- Closes one end of a linear stage's beam and bolts the stage to its machine. The same part serves both ends.
- Datum: floor z = 0; y = 0 midway between the beam's two dowels. The beam's end face is not centred on it: it runs from y = -42 to 25.
- Beam end: M5 threads at y ±6, z 20 and 47; two 4 mm dowels at y ±6, z 33.5, standing out 6 mm. Their spacing varies by up to 0.04 mm.
- Machine: M5 bolts, their axes 6.5 mm out from the beam's end. Either vertical at y ±35, put in from above, or horizontal at z 7.5 and 77.5, from either side.
- A connector bracket lies on the side face at y = -42, held by M3 screws at z 15.5 and 56.5 that reach 4 mm in.
- Rubber bumpers of 10 mm diameter strike the inner face at z 81, about 30 mm either side of y = 0.
- Load: 230 N along the beam, and about 175 N down when the payload brakes at this end.
- Top below z 90, the table's level, so that a wide payload can pass over it.
- 400 a year, indoors.

The bolt axes lie 6.5 mm from the beam, so a 13 mm plate puts them at mid-thickness. It also leaves 1.75 mm of wall on each side of the 9.5 mm counterbores for the vertical bolts.

I mill it from 6061-T6 and nickel-plate it: 84 mm wide, to meet the bracket's face, and 85 mm high, 5 mm below the table's level. That backs all but the top millimetre of the bumpers.

Vertical and horizontal bolt holes cross, so a plate is bolted one way or the other. Heads sink 15 mm. The beam's screws sink 5.5 mm and stay below the outer face.

One dowel gets a reamed hole. The other gets a slot 1 mm longer than the dowel, along the line of the pair, because two round holes would bind at 0.04 mm of variation.

Both side faces have the M3 threads, so one part fits either end. They break into the vertical bolt holes after about 4.2 mm, just enough for the bracket's screws.

CAD program (CadQuery, mm):

```python
"""End plate. The same at both ends; +x is its outer face."""

import cadquery as cq

CLEARANCE = {2.5: 2.7, 3: 3.4, 4: 4.5, 5: 5.5}
COUNTERBORE = {3: 6.5, 4: 7.5, 5: 9.5}
LEAD_IN = 0.3
DOWEL_PLAY = (1, 0.03)  # along and across a dowel's slot: the first dowel of a pair locates, and the second, in the slot, only clocks
PLATE_T, PLATE_W, PLATE_H = 13, 84, 85
BOLT_SPACING, BOLT_SINK, SIDE_SINK_D = 70, 15, 9
BOLT_Y = (-BOLT_SPACING / 2, BOLT_SPACING / 2)
BOLT_Z = tuple(PLATE_H / 2 + y for y in BOLT_Y)
END_SCREWS = [(y, z) for y in (-6, 6) for z in (20, 47)]
END_SINK = 5.5
END_DOWELS, END_DOWEL_DEPTH = [(y, 33.5) for y in (-6, 6)], 6.5
BRACKET_SCREW_Z = (15.5, 56.5)


def tapped(plate, face, points, d, depth):
    """Tapped holes."""
    return plate.copyWorkplane(face).pushPoints(points).cskHole(d, d + 2 * LEAD_IN, 90, depth)


def reamed(plate, face, d, depth):
    """A dowel hole at the origin of the face."""
    plate = plate.copyWorkplane(face).pushPoints([(0, 0)]).cskHole(d, d + 2 * LEAD_IN, 90, depth)
    return plate.copyWorkplane(face).pushPoints([(0, 0)]).hole(d - 0.2, depth + 1)


def slotted(plate, face, d, depth):
    """A dowel slot that runs along the normal of the face; it is long on the line of its pair of dowels."""
    slot = face.slot2D(*(d + play for play in DOWEL_PLAY)).extrude(depth)
    lead_in = face.slot2D(*(d + play + 2 * LEAD_IN for play in DOWEL_PLAY)).extrude(LEAD_IN, taper=45, combine=False)
    return plate.cut(slot.union(lead_in))


plate = cq.Workplane("XY").box(PLATE_T, PLATE_W, PLATE_H, centered=(True, True, False))

top = cq.Workplane("XY", origin=(0, 0, PLATE_H))
plate = (
    plate.copyWorkplane(top)
    .pushPoints([(0, y) for y in BOLT_Y])
    .cboreHole(CLEARANCE[5], COUNTERBORE[5], BOLT_SINK)
)

for s in (-1, 1):
    side = cq.Workplane(cq.Plane(origin=(0, s * PLATE_W / 2, 0), xDir=(0, 0, 1), normal=(0, s, 0)))
    plate = (
        plate.copyWorkplane(side)
        .pushPoints([(z, 0) for z in BOLT_Z])
        .cboreHole(CLEARANCE[5], SIDE_SINK_D, BOLT_SINK, PLATE_W / 2)
    )
    plate = tapped(plate, side, [(z, 0) for z in BRACKET_SCREW_Z], 3, (PLATE_W - BOLT_SPACING) / 2)

outer = cq.Workplane("YZ", origin=(PLATE_T / 2, 0, 0))
plate = (
    plate.copyWorkplane(outer)
    .pushPoints(END_SCREWS)
    .cboreHole(CLEARANCE[5], COUNTERBORE[5], END_SINK)
)

plate = reamed(plate, cq.Workplane("ZY", origin=(-PLATE_T / 2, *END_DOWELS[0])), 4, END_DOWEL_DEPTH)
plate = slotted(plate, cq.Workplane("YZ", origin=(-PLATE_T / 2, *END_DOWELS[1])), 4, END_DOWEL_DEPTH)

result = plate
```
